Closes the rear of a 40 mm servo motor over its encoder and carries the encoder's lead cap. 20,000 a year, IP67. Datum: joint face with the rear shield and shaft axis; z to the rear, y up.

- Shield: spigot 34.46 mm, 3 mm long, plain; two M2 threads at (-17.7, 11.8) and (17.7, -11.8).
- Encoder: 32 mm across up to z = 13.2. On its board, two screw heads reach z = 14.8, within 15.3 mm of the axis, and the socket reaches z = 16.1, within 12.9 mm of the axis with its plug. It moves with the shaft's run-out.
- Lead cap: stands on a flat at y = 21.5, centred at x = -7, z = 10.25. Two M2 screws at 9.5 mm to either side; its gasket's window is 8 × 10 mm.
- The encoder's plug, 5.6 × 2.1 mm in section, must pass from the cap into the cover on its wires.
- Sides and bottom stay within the motor's 40 mm square.

A closed cup with a raised flat on one side suits die casting in A380. Walls are about 2 mm, and the room's 2° draft still leaves about 0.4 mm round the encoder's top. Inside, the floor lies at 16.75 mm, 0.65 mm behind the encoder.

- The bore is turned to 34.5 mm to sit on the spigot. Its O-ring groove lies 1.3 to 2.4 mm from the face.
- Two lugs, 3.5 mm thick, take the screws outside the seal.
- The flat reaches past the cup as a ledge toward -x. The M2 hole in the ledge goes through into the open air. The other one stands over the encoder's room, so it is blind.
- A 4.2 × 9 mm slot in the flat passes the plug endwise. It sits 1.7 mm off the flat's middle, toward the shaft axis, where it breaks into the room.

The part in build123d (millimetres):

```python
"""F40 encoder cover."""

from functools import cache
from math import cos, pi, radians, sin, sqrt, tan
from typing import NamedTuple
from build123d import *

TEETH = 12
STATOR_SHEET, ROTOR_SHEET = 0.35, 1
LINER, COIL_PLAY = 0.2, 0.05  # aramid paper round each side of a coil
TAIL_T = 0.4
REGISTER_STEP = 0.6  # a large housing's rear register over its stator bore: the shrink fit widens that end, so it is bored with the stator in
MOUTH = 0.3
RING_GROOVE = {0.8: 1.1, 1: 1.3, 1.5: 2}
RING_SQUEEZE = 0.22
STOCK = 0.6  # on cast faces that are machined
DRAFT = 1.5
PITCH = {2: 0.4, 2.5: 0.45, 3: 0.5, 4: 0.7, 5: 0.8, 6: 1.0, 8: 1.25, 12: 1.75}
CLEARANCE = {2: 2.4, 2.5: 2.9, 3: 3.4, 4: 4.5, 6: 6.6, 8: 9}
COVER_WINDOW = (4.2, 9)
POWER_CAP_LENGTH = 28
ENCODER_CAP_SCREW_X = 9.5
CAP_SCREW = (2, 8)


class Bearing(NamedTuple):
    number: str
    bore: float
    d: float
    width: float


class Clip(NamedTuple):
    """A retaining ring to DIN 471 or DIN 472, and its groove."""
    groove: float
    thick: float
    back: float
    lug: float


class Receptacle(NamedTuple):
    """A square-flanged circular receptacle."""
    name: str
    flange: float
    holes: float
    barrel: float
    height: float
    tail: float
    pins: int
    bayonet: bool = False


class Plug(NamedTuple):
    """The plug of a flying lead."""
    columns: int
    rows: int
    pitch: float
    amps: int


ENCODER_RECEPTACLE = Receptacle("sealed encoder receptacle MS3112E10-6P, MIL-DTL-26482, bayonet, 6 contacts", 23.8, 18.3, 15, 11, 14.3, 6, True)


class Frame:
    """The sizes of one motor, and the places that follow from them."""
    large = brake = False
    bolts = ties = 4
    lightening = encoder_turn = 0
    cap_margin = 1.4  # from the power cap to the housing's end

    def __init__(self, name, **sizes):
        self.name = name
        self.track = sizes["front"].bore
        vars(self).update(sizes)
        self.half = self.size / 2
        self.bearing_z = self.seal_z + self.seal[1] + self.lip
        self.bearing_end = self.bearing_z + self.front.width
        self.boss_end = self.bearing_end + self.bore_clip.thick + self.boss_wall / 2
        self.front_bore = self.stator - 1  # the step is the stator's stop
        self.register = self.stator + REGISTER_STEP * self.large  # it pilots the rear shield
        # The stator over its bore, for a housing heated to 160 C; aluminium outgrows steel by 0.0000116 a degree, so the fit holds to 135 C (F80) or 160 C and more
        self.shrink_fit = round(self.stator / 600, 2) if self.large else min(round(self.stator / 600, 2), 0.1)
        self.stack_end = self.stack_z + self.stack
        self.sheets, self.rotor_sheets = int(self.stack / STATOR_SHEET), round(self.stack / ROTOR_SHEET)
        self.core = self.sheets * STATOR_SHEET
        self.core_end = self.stack_z + self.core
        self.coil_build = (self.yoke - LINER) * tan(pi / TEETH) - (LINER + COIL_PLAY) / cos(pi / TEETH) - self.tooth / 2 - LINER
        self.inner_build = self.coil_build - (self.yoke - self.shoe - 2 * LINER) * tan(pi / TEETH)
        self.guard_h, self.insulator_h = round(self.cuff + self.inner_build + 0.3, 1), round(self.cuff + self.coil_build + 0.7, 1)
        self.board_z = self.core_end + self.insulator_h
        self.board_top = self.board_z + self.board_t
        self.core_flat = self.rotor / 2 - self.band - self.magnet
        self.shield_z = self.brake_end if self.brake else self.housing_end
        self.cover_z = self.length - self.cover_length
        self.encoder_z = self.cover_z + self.cover_spigot
        self.rear_floor = self.encoder_z - self.floor
        self.rear_z = self.rear_floor - self.washer_gap - self.rear.width
        self.rear_boss_r = self.rear.d / 2 + self.boss_wall
        self.slot_z = self.board_top + TAIL_T / 2
        self.cap_z = self.housing_end - self.cap_margin - POWER_CAP_LENGTH / 2
        self.dowel_z = self.label_z if self.large else self.cap_z - 7


F40 = Frame(
    "F40", size=40, corner=3, length=78, flange=5, bolt_circle=46, bolt_hole=4.5, bolts=2, pilot=(30, 2.5),
    shaft=(8, 25), key=(3, 3, 16), key_depth=1.8, end_thread=(3, 8), recess=[(21.6, -2.5), (20, -1.7)],
    seal=(20, 4), seal_z=-1.5, flute=3.6, housing_end=54.5, cover_length=18.5, cap_width=26, cap_margin=0.9, cap_x=-7, label_z=17,
    rated=0.32, peak=1.12, rpm=6000, amps=0.86, radial=78, axial=54, grams=500,
    wall=3.5, boss_wall=2.4, spigot=(3.3, 2), cord=0.8, lip=1.7, floor=2.5, washer_gap=1.2, washer=(2.2, 0.25, 0.55),
    front=Bearing("6900", 10, 22, 6), rear=Bearing("698", 8, 19, 6),
    bore_clip=Clip(23, 1, 2.5, 3.6), shaft_clip=Clip(9.6, 1, 1.8, 3.3), collar=13, seat=11,
    stator=36, bore=21, tooth=2.6, shoe=11.5, yoke=15.8, opening=1.6, stack=26, stack_z=17.5, turns=194, dowel=(1.5, 4), notch=1,
    rotor=20.3, magnet=2.4, band=0.1, cuff=2, cheek=1.3, board_t=1, pin=0.5, pin_y=1.8, tail=0.6, wire=1.1,
    ties=2, tie=(-15.8, 15.8), tie_screw=(2.5, 55), tie_seat=2.4, earth_x=7.6, earth_screw=(3, 4), plug=Plug(2, 2, 4.2, 13),
    cover_bore=34.5, cover_spigot=3, cover_wall=1.75, cover_at=(-17.7, 11.8), cover_screw=(2, 8), encoder_turn=30,
)
COVER_LUG = 3.5
PAD_T = 3.5
PAD_HALF = 12.5
RECEPTACLE_SCREW = (3, 8)


def polygon(points, plane=Plane.XY):
    """A face through points (u, v); a third number rounds that corner."""
    with BuildSketch() as face:
        with BuildLine():
            Polyline(*[p[:2] for p in points], close=True)
        make_face()
        for u, v, radius in (p for p in points if len(p) == 3):
            fillet(face.vertices().sort_by_distance((u, v, 0))[0], radius)
    flat = face.face()
    return plane * (flat if flat.normal_at().Z > 0 else -flat)


def section(points):
    """Half a section (r, z), to revolve about z."""
    return polygon(points, Plane.XZ)


def slope(depth, degrees):
    return depth * tan(radians(degrees))


def turned(point, degrees):
    a = radians(degrees)
    return (point[0] * cos(a) - point[1] * sin(a), point[0] * sin(a) + point[1] * cos(a), *point[2:])


def pinwheel(point, count=4):
    return [turned(point, 360 / count * k) for k in range(count)]


def square_of(x, y):
    return [(x, y), (-x, y), (-x, -y), (x, -y)]


def drilled_depth(thread, depth):
    """How deep the tap drill's full diameter goes under a blind thread."""
    return depth + 1.5 * PITCH[thread] + 0.05


@cache
def tapped_hole(thread, depth, point=True):
    """A blind tapped hole from z = 0 downward, with its tap drill's end."""
    core, floor = (thread - PITCH[thread]) / 2, drilled_depth(thread, depth)
    with BuildPart() as hole:
        revolve(section([(0, 0), (thread / 2, 0), (thread / 2, -depth), (core, -depth), (core, -floor), (0, -floor - slope(core, 20) * point)]), Axis.Z)
    return hole.part


def from_top(points, y):
    return [Location((x, y, z), (-90, 0, 0)) for x, z in points]


UP = (Align.CENTER, Align.CENTER, Align.MIN)
DOWN = (Align.CENTER, Align.CENTER, Align.MAX)


def ramp(m):
    """The length of a spigot's lead-in."""
    return 0.8 * m.cord


def mouth_of(d, z, way):
    """The mouth of a bore at z; way points into the bore."""
    return [(d / 2 + MOUTH, z), (d / 2, z + way * MOUTH)]


def ring_groove(m, d, z, way, spigot):
    """(diameter, from, width) of the O-ring's groove in a bore whose mouth is at z; the land before it pilots the spigot."""
    width = RING_GROOVE[m.cord]
    return d + 2 * (1 - RING_SQUEEZE) * m.cord, z + way * (spigot - ramp(m) - width / 2) - width / 2, width


def groove_cutter(d, z, width):
    return Solid.make_cylinder(d / 2, width, Plane.XY.offset(z))


CAP_THREAD = 3.4


def cover_points(m):
    return pinwheel(m.cover_at, m.ties)


def cover_pad(m):
    """The middle (x, z) and the height of the flat that carries the encoder's cap or receptacle."""
    return (0, m.cover_length / 2 + 1, m.cover_bore / 2 + 6) if m.large else (m.cap_x, m.cover_length / 2 + 1, m.half + 1.5)


def cover_pad_screws(m):
    x, z, _ = cover_pad(m)
    half = ENCODER_RECEPTACLE.holes / 2
    return [(x + u, z + v) for u, v in (square_of(half, half) if m.large else [(ENCODER_CAP_SCREW_X, 0), (-ENCODER_CAP_SCREW_X, 0)])]


def cover_window(m):
    """The middle (x, z) of the way for the encoder's plug, its width and its length."""
    x, z, _ = cover_pad(m)
    return (x, z, *[round(ENCODER_RECEPTACLE.tail + 0.7)] * 2) if m.large else (x + 1.7, z + 0.4, *COVER_WINDOW)


WINDOW_DEPTH = 11


def cover_pad_taps(m):
    """The thread, its depth, the holes over the cover's room, which are blind, and those in the ledge, which go through into the open."""
    points = cover_pad_screws(m)
    return (RECEPTACLE_SCREW[0], 4.9, points, []) if m.large else (CAP_SCREW[0], CAP_THREAD, points[:1], points[1:])


def cover_bore(m):
    r, depth = m.cover_bore / 2, m.cover_spigot + 0.5
    return [*mouth_of(m.cover_bore, 0, 1), (r, depth), (r - 1.5, depth)]


def cover_groove(m):
    return ring_groove(m, m.cover_bore, 0, 1, m.cover_spigot)


@cache
def cover_casting(m):
    length, r = m.cover_length, m.cover_bore / 2 + m.cover_wall
    x, _, y = cover_pad(m)
    high = y + STOCK / 2 + slope(length + STOCK, DRAFT)
    with BuildPart() as part:
        revolve(section([(0, -STOCK), (r, -STOCK), (r - slope(length, DRAFT), length, 2.5), (0, length)]), Axis.Z)
        with BuildSketch(Plane.XY.offset(-STOCK)):
            Circle(r + 0.6)
            for x_lug, y_lug in cover_points(m):
                SlotCenterPoint((x_lug * 0.8, y_lug * 0.8), (x_lug, y_lug), 2 * m.cover_screw[0] + 0.6)
        extrude(amount=COVER_LUG + STOCK, taper=DRAFT)
        if m.large:
            half = ENCODER_RECEPTACLE.flange / 2 + 2.3
            pad = [(-half, r - 6), (half, r - 6), (half, high), (-half, high)]
            # cooling ribs
            with BuildPart(mode=Mode.PRIVATE) as fin:
                extrude(polygon([(r - 1.5, -1.5), (r + 2, -1.5), (r + 2, 1.5), (r - 1.5, 1.5)], Plane.XY.offset(-STOCK)), length - 3, taper=DRAFT)
            with Locations([Rotation(0, 0, a) for a in range(0, 360, 15) if a % 90 != 45 and not 60 < a < 120]):
                add(fin.part)
        else:
            half, under, web = PAD_HALF + 0.5, y - PAD_T - 0.5, x - 2.2
            root = sqrt((r - 1.2) ** 2 - web ** 2)
            pad = [(x + half, high), (x - half, high), (x - half, under), (web, under), (web, root - 2), (x + half, root - 2)]
        extrude(polygon(pad, Plane.XY.offset(-STOCK)), length + STOCK, taper=DRAFT)
        inner, deep = m.cover_bore / 2 - 0.35, length - m.cover_wall
        revolve(section([(0, -STOCK), (inner, -STOCK), (inner - slope(deep, 2), deep, 1), (0, deep)]), Axis.Z, mode=Mode.SUBTRACT)
    return part.part


@cache
def make_cover(m):
    bore, (x, z, width, length), y = cover_bore(m), cover_window(m), cover_pad(m)[2]
    with BuildPart() as part:
        add(cover_casting(m))
        split(bisect_by=Plane.XY)
        revolve(section([(0, 0), *bore, (0, bore[-1][1])]), Axis.Z, mode=Mode.SUBTRACT)
        add(groove_cutter(*cover_groove(m)), mode=Mode.SUBTRACT)
        with Locations(*cover_points(m)):
            Cylinder(CLEARANCE[m.cover_screw[0]] / 2, COVER_LUG, align=UP, mode=Mode.SUBTRACT)
        with Locations(from_top([(x, z)], y)):
            Box(60, 60, 5, align=UP, mode=Mode.SUBTRACT)
        with BuildSketch(Plane((x, y, z), x_dir=(0, 0, 1), z_dir=(0, 1, 0))):
            Circle(width / 2) if m.large else SlotOverall(length, width)
        extrude(amount=-WINDOW_DEPTH, mode=Mode.SUBTRACT)
        thread, depth, blind, through = cover_pad_taps(m)
        with Locations(from_top(blind, y)):
            add(tapped_hole(thread, depth, False), mode=Mode.SUBTRACT)
        if through:
            with Locations(from_top(through, y)):
                Cylinder(thread / 2, PAD_T + 2, align=DOWN, mode=Mode.SUBTRACT)
    return part.part


result = make_cover(F40)
```
